- Three of these hold a small solar panel in its plastic frame: 600,000 a year.
- The panel is 33 x 31 mm, weighs about 4 g and has a flat back.
- The frame's pocket is 33.6 x 31.6 mm. Its floor lies 1.0 mm behind the panel's back.
- Their centres, from the pocket's middle: (9, 9), (9, -9) and (-9, -9).
- Leads pass through an opening in the floor, x -14 to -5 and y -0.8 to 4.8, which must stay free.
- The panel must not rattle or fall out when the toy is turned over, and a finger's press should not crack it.
- A child places them by hand; indoor use.

The panel needs a soft bed and something to hold it, and self-adhesive foam does both in one piece. It is die-cut from tape, which suits such a plain shape in these numbers.

The foam is 1 mm thick, the same as the gap, so the panel lies at its intended height without being squeezed. Each pad is 10 x 6 mm. Three give about 180 mm² of adhesive for a panel that weighs 0.04 N, so holding it upside down is no effort.

At the given centres the nearest pad edge is 5.2 mm from the opening for the leads, so a child may stick it on a little crooked. The corners are rounded by 0.5 mm, so that they don't lift when the backing is peeled off.

The part in CadQuery (millimetres):

```python
"""Sponge pad."""

import cadquery as cq

LINE_W = 0.5
CENTRE = (0, 0)
SPONGE = (10, 6, 1)

result = (
    cq.Workplane("XY")
    .center(*CENTRE)
    .rect(*SPONGE[:2])
    .extrude(SPONGE[2])
    .edges("|Z")
    .fillet(LINE_W)
)
```
